In a slurry vessel, a stack of iron and mesh must be held down against a magnetic lift of 2.2 kN, yet come out freely once the cover is off. The stack's top pole is 252 mm across with a 2 mm chamfer and has a 224 mm recess for the flow, which must stay open; the cover lies 12 mm above it, within 1 mm either way. At that height the vessel's mouth widens upward from 261 mm. Wet slurry at up to 10 bar surrounds the part, of which 60 a year are needed.

The gap varies by 1 mm each way, so the part has to be a spring as well as a spacer. A ring of EPDM rubber does both and stands wet slurry.

It is 15 mm thick and squeezed to 12. About 8,200 mm² of it bears on the pole's flat rim; at a stiffness near 4 MPa, 20 % squeeze gives some 6.5 kN. At the widest gap it still gives about 4.4 kN, twice the magnetic lift. The stiffness is an estimate to be tested.

The inside is 226 mm, just clear of the recess. The outside is 260 mm, so the vessel's mouth centres the ring. It is cut from thick sheet.

The model, in FreeCAD:

```python
"""Pole ring. It lies on the top pole, in the vessel's widening mouth."""

import FreeCAD as App
import Part
from FreeCAD import Vector

CANISTER_D = 270
CANISTER_WALL = 6
PLENUM_D = 224
POLE_RING_T = 15
outside = CANISTER_D - 2 * CANISTER_WALL + 2
inside = PLENUM_D + 2
height = POLE_RING_T

result = Part.makeCylinder(outside / 2, height).cut(Part.makeCylinder(inside / 2, height))
Part.show(result)
```
